One link of a picking arm is an open tub with a motor and leads inside. It needs a cover against dust and drips that also lets the leads out. Twenty a year.

Measure from the root joint's axis, x = 0, along the link; z = 0 is the tub's rim.

- The tub is 70 wide with round ends about x = 0 and x = 225. Its rim carries M2.5 threads at x = 45, 135 and 225, y = ±32.
- At the root, a fixed gear housing of 55 mm diameter comes down into the tub. The link turns about it.
- The next link inward passes over the root at z = 4.
- Two leads leave upward on the tip's axis, in a rubber grommet for a 16 mm hole.

It carries no load beyond the leads' weight. It is the most visible face of the arm and is wiped with disinfectant.

With no load to carry, the space above decides the thickness. The inner link passes 4 mm over the rim, so a 2 mm sheet leaves 2 mm of running clearance. 5052-H32 is stiff enough at that gauge and resists wiping; powder coating gives it its colour.

The outline repeats the tub's, 295 x 70 mm with round ends, so no edge stands out. The lid turns with the link while the gear housing stands still, so the hole at the root is 57 mm: 1 mm clear all round, and small enough to keep most dust out.

The 16 mm hole sits exactly on the tip's axis. There the leads only twist as the next joint turns, and are not dragged sideways. The motor below stays covered.

Six 2.9 mm holes match the rim. The blank is laser-cut complete and needs no bends.

CAD program (CadQuery, mm):

```python
"""Upper arm lid.

Heights count from the deck of the platform that carries the arm: the tub's rim, z = 0 in the brief, lies at z = 482 here.
"""

import cadquery as cq

CLEARANCE = {2.5: 2.9, 3: 3.4, 4: 4.5, 5: 5.5, 6: 6.6, 8: 9, 10: 11}

LINK_W, LINK_H, LID_T = 70, 27, 2
LINK_WALL, LINK_FLOOR, LINK_LEAD_D = 6, 5, 16
GEAR_D = 55
GEAR_L = 26

length = 225
under = 486 - GEAR_L - LINK_FLOOR  # height of its underside above the deck
lid_screws = (45, 135, 225)
lid_holes = (225,)

rim = under + LINK_H
screw_y = (LINK_W - LINK_WALL) / 2

lid = (
    cq.Workplane("XY", origin=(0, 0, rim))
    .center(length / 2, 0)
    .slot2D(length + LINK_W, LINK_W)
    .extrude(LID_T)
    .faces(">Z")
    .workplane(origin=(0, 0, 0))
    .pushPoints([(0, 0)])
    .hole(GEAR_D + 2)
    .pushPoints([(x, 0) for x in lid_holes])
    .hole(LINK_LEAD_D)
    .pushPoints([(x, y) for x in lid_screws for y in (-screw_y, screw_y)])
    .hole(CLEARANCE[2.5])
)

result = lid
```
